Two gripper jaws slide towards each other in this guide. Datum: middle of its underside, X along travel. Each jaw's foot is 10 mm wide, 21.5 long, starts at Z 3.7 and moves between X 0.3 and 30.8. It rides on crossed rollers, 2.5 × 2.4 mm, centred at Y ±5.3, Z 6.1, carrying up to 103 N each and wanting 2 µm of preload. A 0.5 mm plate with two M2 screws, heads 1.3 mm high, at Y ±8.5, Z 4 closes each end at X ±29.

From below, a lever 5 mm thick reaches each jaw, its ball moving between X 9.5 and 18.5 about a pivot at X 14, Z −7. An 8 mm rod nose rises to Z 1.2 in the middle, the lever forks in its slot to Z 1.1. The housing, 27.5 mm thick, offers M2.5 threads at X ±18.5, Y ±10.4 and 3 mm dowels at Y ±10, 3.5 mm proud. Room: 70 long, 12 high. 3,000 yearly.

Rollers under 103 N need hard, accurate flanks, so I mill this from 420 flat bar, harden it through and grind raceways and seat. Two feet at full travel reach X ±30.8, which makes it 62 mm long.

It is a channel, 11.2 mm wide over a 3.5 mm floor, with a 90 degree raceway in each wall. The flanks lie 2.498 mm apart across a roller, which gives the preload with a graded roller and no adjuster. A relief in each root lets the grinding wheel run out, and lead-ins ease the rollers in.

Two 15 × 6 mm windows pass the levers; a pocket 1.8 mm deep clears rod and forks. End pockets 2 mm deep sink plate and screw heads. The bolts stand outside the channel in counterbores only 2 mm deep, for low heads, and about 1.5 mm of steel stays to the raceway's relief.

The part in CadQuery (millimetres):

```python
"""Rail."""

from math import radians, sqrt, tan
import cadquery as cq

PITCH = {2: 0.4, 2.5: 0.45, 4: 0.7, 5: 0.8}
TAP_LEAD = 4  # pitches that the tap goes past a screw's tip: its own lead, and the screw's length tolerance
EDGE = 0.3  # broken edges and lead-ins
ROOT_R = 0.5  # inside corners of hardened pieces
MOUTH = 0.15  # chamfer at the mouth of a thread
POINT = 1 / tan(radians(59))  # height of a drill's point over its radius
SEAL_LEAD = 30  # angle of the lead-ins that a roller passes
BODY_T = 27.5
PIVOT_X = 14
RAIL_L, RAIL_H, RAIL_EDGE = 62, 9.5, 0.4
CHANNEL_W, RAIL_FLOOR = 11.2, 3.5
RACE_Y, RACE_Z, RELIEF_W = 5.3, 6.1, 0.6  # the rollers' centre line
ROLLER_D = 2.5
PRELOAD = 0.002  # on each roller: every guide is gauged, and gets the grade of roller that gives it
RACE_W = ROLLER_D - PRELOAD  # between opposite flanks
RACE_HALF = RACE_W / sqrt(2)  # from the centre line to the root of a 90 degree raceway
RACE_LEAD, RACE_LEAD_R = 0.4, 0.4  # lead-in at each end of each raceway
WINDOW_L, WINDOW_W = 15, 6
ROD_POCKET_L, ROD_POCKET_W, ROD_POCKET_DEPTH = 20, 9, 1.8
END_POCKET_W, END_POCKET_Z, END_POCKET_R, END_POCKET_DEPTH = 23, 1.2, 3, 2  # for a stopper and its screws
RACE_END = RAIL_L / 2 - END_POCKET_DEPTH
BOLT_X = 18.5
BOLT_Y = 10.4
BOLT_HOLE_D, COUNTERBORE_D, COUNTERBORE_DEPTH, COUNTERBORE_R = 2.9, 5, 2, 0.3  # 1.5 of steel stays to the raceway
DOWEL_D = 3
DOWEL_Y = 10
DOWEL_FIT = 0.03
STOPPER_T = 0.5
STOPPER_SCREW_Y = 8.5
STOPPER_SCREW_Z = 4
STOPPER_SCREW_L = 3
STOPPER_THREAD = STOPPER_SCREW_L - STOPPER_T + TAP_LEAD * PITCH[2]


def core_d(size):
    """The tap drill of a metric thread."""
    return round(size - PITCH[size], 2)


def core_depth(size, thread):
    """How deep the tap drill goes for a blind thread."""
    return thread + 1.5 * PITCH[size] + 0.1


def slot_section(width, top, depth):
    """Section of a slot along X, with a lead-in on each flank."""
    flank = [(width / 2 + EDGE, top), (width / 2, top - EDGE), (width / 2, top - depth)]
    return cq.Workplane("YZ").polyline(flank + [(-y, z) for y, z in reversed(flank)]).close()


def tapped_hole(size, thread, mouth=MOUTH):
    """A blind thread with its core hole, along X with its mouth at the origin."""
    core_r, depth = core_d(size) / 2, core_depth(size, thread)
    profile = [
        (0, 0),
        (0, size / 2 + mouth),
        (-mouth, size / 2),
        (-thread, size / 2),
        (-thread, core_r),
        (-depth, core_r),
        (-depth - POINT * core_r, 0),
    ]
    return cq.Workplane("XY").polyline(profile).close().revolve(360, (0, 0, 0), (1, 0, 0))


BOLTS = [(BOLT_X, BOLT_Y), (-BOLT_X, BOLT_Y), (-BOLT_X, -BOLT_Y), (BOLT_X, -BOLT_Y)]
DOWELS = [(0, DOWEL_Y), (0, -DOWEL_Y)]


def race_mouth(depth):
    """Section of a raceway's lead-in, at a depth under an end face."""
    wider = (RACE_LEAD - depth) * tan(radians(SEAL_LEAD))
    section = cq.Sketch().rect(RACE_W + 2 * wider, RACE_W + 2 * wider).vertices().fillet(RACE_LEAD_R + wider)
    return section.moved(cq.Location((0, 0, -depth)))


rail = (
    cq.Workplane("XY")
    .box(RAIL_L, BODY_T, RAIL_H, centered=(True, True, False))
    .edges("|Z")
    .chamfer(RAIL_EDGE)
    .faces("<Z or >Z")
    .edges()
    .chamfer(EDGE)
)
rail = rail.cut(slot_section(CHANNEL_W, RAIL_H, RAIL_H - RAIL_FLOOR).extrude(RAIL_L, both=True))

# Both 90 degree raceways with their grinding reliefs
races = (
    cq.Workplane("YZ")
    .pushPoints([(RACE_Y, RACE_Z), (-RACE_Y, RACE_Z)])
    .polygon(4, 2 * RACE_HALF)
    .extrude(RAIL_L / 2, both=True)
)
reliefs = (
    cq.Workplane("YZ")
    .pushPoints([(RACE_Y + RACE_HALF / 2, RACE_Z), (-RACE_Y - RACE_HALF / 2, RACE_Z)])
    .rect(RACE_HALF, RELIEF_W)
    .extrude(RAIL_L / 2, both=True)
)
rail = rail.cut(races).cut(reliefs)

# In each end, the stopper's pocket and threads, and the lead-ins of the raceways
pocket = (
    cq.Workplane("YZ", origin=(RACE_END, 0, END_POCKET_Z))
    .box(END_POCKET_W, 2 * RAIL_H, END_POCKET_DEPTH, centered=(True, False, False))
    .edges("|X")
    .fillet(END_POCKET_R)
    .faces("<X")
    .edges()
    .fillet(ROOT_R)
)
screw = tapped_hole(2, STOPPER_THREAD)
race_lead_in = (
    cq.Workplane(cq.Plane((RACE_END, 0, RACE_Z), (0, 1, 1), (1, 0, 0)))
    .placeSketch(race_mouth(0), race_mouth(RACE_LEAD))
    .loft()
)
end_cuts = [pocket]
for side in (1, -1):
    end_cuts.append(screw.translate((RACE_END, side * STOPPER_SCREW_Y, STOPPER_SCREW_Z)))
    end_cuts.append(race_lead_in.translate((0, side * RACE_Y, 0)))
for tool in end_cuts:
    rail = rail.cut(tool).cut(tool.rotate((0, 0, 0), (0, 0, 1), 180))

# Room for the rod's nose and the forks, windows for the levers
rod_pocket = (
    cq.Workplane("XY")
    .slot2D(ROD_POCKET_L, ROD_POCKET_W)
    .extrude(ROD_POCKET_DEPTH)
    .faces(">Z")
    .edges()
    .fillet(ROOT_R)
)
windows = (
    cq.Workplane("XY")
    .pushPoints([(PIVOT_X, 0), (-PIVOT_X, 0)])
    .slot2D(WINDOW_L, WINDOW_W)
    .extrude(RAIL_FLOOR)
)
rail = (
    rail.cut(rod_pocket)
    .cut(windows)
    .faces("<Z")
    .edges(cq.selectors.BoxSelector((-25, -6, -1), (25, 6, 1)))
    .chamfer(EDGE)
)

rail = (
    rail.copyWorkplane(cq.Workplane("XY", origin=(0, 0, RAIL_H)))
    .pushPoints(BOLTS)
    .cboreHole(BOLT_HOLE_D, COUNTERBORE_D, COUNTERBORE_DEPTH)
)
rail = (
    rail.edges("%CIRCLE")
    .filter(
        lambda e: abs(e.Center().z - (RAIL_H - COUNTERBORE_DEPTH)) < 1e-3
        and abs(e.radius() - COUNTERBORE_D / 2) < 1e-3
    )
    .fillet(COUNTERBORE_R)
)
rail = (
    rail.copyWorkplane(cq.Workplane(cq.Plane((0, 0, 0), (1, 0, 0), (0, 0, -1))))
    .pushPoints(DOWELS)
    .cskHole(DOWEL_D + DOWEL_FIT, DOWEL_D + DOWEL_FIT + 2 * EDGE, 90)
)

result = rail
```
